A model excavator's boom cylinder gets its oil by a hose from below, but the fitting at its base port faces up the barrel. A rigid line has to turn the flow round.

- Datum: base port; y runs up the barrel, x inward. All lies in one plane, 11.45 mm from the axis of the 16.5 mm barrel.
- Start: banjo socket for 4 mm pipe, 3 mm deep, its floor at x = 0, y = 2, facing up.
- End: hose union for 4 mm pipe at x = 20.2, y = 37.5, facing down, with a socket 3 mm deep.
- A 5 mm wide pipe clip grips at x = 20.2, y = 46.5.
- Another pipe crosses above, from (0, 85.5) to (29, 67.5). Keep 5 mm clear.
- Oil at 4 MPa, up to 400 ml/min; both ends are silver-brazed.
- 240 a year.

The line has to leave upward and arrive downward, so it is a flat U: up to y = 61.5, across 20.2 mm, and back to 37.5. Both bends are 90 degrees in one plane, and one bent shape serves either side of the machine when turned over.

I use 304 tube, 4 mm with a 0.75 mm wall. It brazes well and doesn't rust where paint would chip. The 2.5 mm bore keeps the oil below 1.4 m/s at full flow, and pressure stresses the wall by only 4 x 2.5 / 1.5 = 7 MPa.

The bend radius is 7 mm, which leaves 6.2 mm of straight tube between the bends for the bending tool; 8 mm would leave 4.2. The return leg is straight for 17 mm, enough for the union's socket and the clip with room between them. The top of the U stays well below the crossing pipe.

The part in build123d (millimetres):

```python
"""Boom base pipe. Here y counts from the cylinder's base pin, 14.5 mm below the base port."""

import math
from collections import namedtuple
from build123d import *

BUSH = 8


def facing(at, z_dir, x_dir=None):
    return Plane(origin=at, x_dir=x_dir, z_dir=z_dir).location


Bore = namedtuple("Bore", "bore barrel boss collar rod thread cord ball width pin shoulder port cap spigot flange gland collar_len neck piston stud")
BORE_14 = Bore(14, 16.5, 16.5, 20.5, 7, 5, 1.5, 8.25, 10, BUSH, 10, 14.5, 21, 23, 4, 15, 24, 13, 10, 7.5)
Ram = namedtuple("Ram", "name size head closed stroke base_port rod_port")
BOOM_RAM = Ram("Boom", BORE_14, 131, 147, 79, 270, 270)
PIPE = 4
PIPE_WALL = 0.75
BOOM_PIPE_BEND, BOOM_PIPE_IN = 7, 20.2
BOOM_PIPE_TURN = 76
BOOM_PIPE_END = 52
BOOM_PIPE_CRANK = (100, 82)
CLAMP_PITCH = 9


def path(corners, closed=False):
    """Lines through (point, radius) corners, each corner rounded by its radius."""
    stops = []
    for k, (p, r) in enumerate(corners):
        if not r or not closed and k in (0, len(corners) - 1):
            stops.append((p, None, p))
            continue
        back, on = (corners[k - 1][0] - p).normalized(), (corners[(k + 1) % len(corners)][0] - p).normalized()
        half = math.radians(back.get_angle(on)) / 2
        stops.append((p + back * (r / math.tan(half)), p + (back + on).normalized() * (r / math.sin(half) - r), p + on * (r / math.tan(half))))
    return joined(stops, closed)


def joined(stops, closed=True):
    edges = []
    for k, (start, middle, end) in enumerate(stops):
        if middle is not None:
            edges.append(Edge.make_three_point_arc(start, middle, end))
        following = stops[(k + 1) % len(stops)][0]
        if (closed or k < len(stops) - 1) and (following - end).length > 1e-5:
            edges.append(Edge.make_line(end, following))
    return Wire(edges)


def at_z(points, z):
    return [(p[0], p[1], z) for p in points]


def tube(points, d, wall, radius):
    """Pipe or wire bent through points."""
    line = path([(Vector(*p), radius) for p in points])
    section = Face(Wire.make_circle(d / 2), [Wire.make_circle(d / 2 - wall)] if wall else [])
    sweep(facing(points[0], Vector(*points[1]) - Vector(*points[0])) * section, line)


def rod_port_z(ram):
    return ram.head - ram.size.flange - ram.size.gland + 2


def boom_pipe_line(from_rod):
    """From a boom cylinder's banjo to its union between the two cylinders: x runs inward, y along the barrel."""
    inward = BOOM_PIPE_IN + from_rod * math.sqrt(CLAMP_PITCH ** 2 - ((BOOM_RAM.size.collar - BOOM_RAM.size.barrel) / 2) ** 2)
    if from_rod:
        return flat([(0, rod_port_z(BOOM_RAM) - 2), (0, BOOM_PIPE_CRANK[0]), (inward, BOOM_PIPE_CRANK[1]), (inward, BOOM_PIPE_END)])
    return flat([(0, BOOM_RAM.size.port + 2), (0, BOOM_PIPE_TURN), (inward, BOOM_PIPE_TURN), (inward, BOOM_PIPE_END)])


def flat(points):
    return at_z(points, 0)


points = boom_pipe_line(False)
bend = BOOM_PIPE_BEND

with BuildPart() as pipe:
    tube(points, PIPE, PIPE_WALL, bend)

result = pipe.part
```
